- Carries the measuring instruments under the belly of a model helicopter, and keeps grass and exhaust oil off them.
- Inertial unit: 90 x 64 x 25 mm, 75 g, stuck down flat. Its lead leaves from a long side.
- Beside it, space for a customer's sensor of 30 x 60 x 25 mm, with its own lead.
- A separate flat lid closes the top and must come off for access.
- Above the lid lies foam, 136 x 72 mm. Two straps 20 mm wide pass round everything, 38 mm ahead of the box's centre and 52 mm behind it.
- Room: 190 mm between the landing legs, and 40 mm in height if it is to stay clear of the ground.
- Payload: 0.3 kg.
- Landings at 5 g.
- Yearly need: 300.

The loads are small: 0.3 kg at 5 g is 15 N, spread by two straps. What matters is the room inside and a low weight. Sintered PA12 gives thin walls and posts without a mould.

The box is 144 x 84 mm outside with walls of 1.6 mm, and 30.4 mm high without its lid. Inside, the inertial unit sits toward one end, 1 mm from the corner posts. That leaves 37 mm of length for the second sensor, and 28.8 mm of height for both.

Four corner posts, 7 mm in diameter, take the lid's tapping screws in 1.7 mm pilot holes 7.4 mm deep. They stand outside the unit's 64 mm width, so it drops straight in.

Two 7 mm holes in one long wall let the leads out through grommets. Both lie between the straps, so neither strap pinches a cable. Without the customer's sensor, the second hole would stand open and let in grass and oil, so a bought blind grommet for a 7 mm hole in a 1.6 mm wall closes it until that sensor is fitted.

The part in CadQuery (millimetres):

```python
"""Instrument box."""

import cadquery as cq

PILOT = {2.2: 1.7, 2.9: 2.3}  # pilot holes of the tapping screws
BOX_SIZE = (144, 84, 32)
BOX_WALL = 1.6
BOX_PORTS = (-2, 22)  # a blind grommet closes the second until a customer's sensor is fitted

BOX_SCREWS = [(i * (BOX_SIZE[0] / 2 - 4.5), j * (BOX_SIZE[1] / 2 - 4.5)) for i in (-1, 1) for j in (-1, 1)]

length, width, height = BOX_SIZE
box = (
    cq.Workplane("XY")
    .box(length, width, height - BOX_WALL, centered=(True, True, False))
    .edges("|Z")
    .fillet(4)
    .faces(">Z")
    .shell(-BOX_WALL)
)
box = (
    box.copyWorkplane(cq.Workplane("XY", origin=(0, 0, BOX_WALL)))
    .pushPoints(BOX_SCREWS)
    .circle(7 / 2)
    .extrude(height - 2 * BOX_WALL)
)
box = (
    box.copyWorkplane(cq.Workplane("XY", origin=(0, 0, height)))
    .pushPoints(BOX_SCREWS)
    .circle(PILOT[2.2] / 2)
    .cutBlind(-9)
)
box = (
    box.copyWorkplane(cq.Workplane("XZ", origin=(0, width / 2, 16)))
    .pushPoints([(x, 0) for x in BOX_PORTS])
    .circle(7 / 2)
    .cutBlind(BOX_WALL)
)

result = box
```
